An arm moves up and down through a slot in a dispenser's wall, with drives behind it. The slot must stay covered against splashes wherever the arm stands. Heights are from the slot's lower end.

- Slot: 8 mm wide, 75.5 mm high, with round ends.
- Arm: 6 mm wide and 12 mm high, its centre travelling from 17 to 67 mm. It is pushed in from the front at assembly.
- Space behind the wall: a channel 12.6 mm wide and 1 mm deep, from -54 mm to its open top at 131 mm.
- Speed 20 mm/s, with no lubricant. The cover must not load the lift noticeably.
- It should look dark behind the slot.

Yearly need: 200.

Bellows would not fit in a channel 1 mm deep, so I let a flat strip travel with the arm. It hangs on the arm by a rectangular eye, 6.2 x 12.2 mm, and needs no fastener; the channel and the wall keep it in place.

Its length follows from the two ends of travel. It reaches 70 mm below the arm's centre, so with the arm at 67 mm it still laps the slot's lower end by 3 mm. It reaches 61.5 mm above, which gives the same lap at the top when the arm is at 17 mm. The lower end then stops 1 mm short of the channel's floor.

Black acetal slides dry on metal. At 0.5 mm thick and 12 mm wide it runs loose in the channel and laps the slot by 2 mm on each side. A laser cuts outline and eye from sheet.

CAD program (CadQuery, mm):

```python
"""Cover strip. Hangs on the arm by its eye and travels with it, so that the slot is covered at every height.

Drawn flat: the origin is the arm's centre, y points up and z to the front. The heights in the constants count from the bench
under the dispenser, 154 below the slot's lower end.
"""

import cadquery as cq

Z_UP, Z_DOWN = 2, 48  # the arm's travel up and down from BAR_Z, the height at which it is drawn
Z_SLOT_LOW = 154
Z_SLOT_TOP = 229.5
STRIP_W = 12
STRIP_T = 0.5
STRIP_LAP = 3
STRIP_EYE = 0.2
STRIP_LOW, STRIP_TOP = Z_SLOT_LOW - Z_UP - STRIP_LAP, Z_SLOT_TOP + Z_DOWN + STRIP_LAP
BAR_Z = 219
BAR_S = 12
ARM_T = 6

strip = (
    cq.Workplane("XY")
    .center(0, (STRIP_LOW + STRIP_TOP) / 2 - BAR_Z)
    .slot2D(STRIP_TOP - STRIP_LOW, STRIP_W, 90)
    .extrude(STRIP_T)
)
eye = (
    cq.Workplane("XY")
    .center(0, -STRIP_EYE / 2)
    .rect(ARM_T + STRIP_EYE, BAR_S + STRIP_EYE)
    .extrude(STRIP_T)
)

result = strip.cut(eye)
```
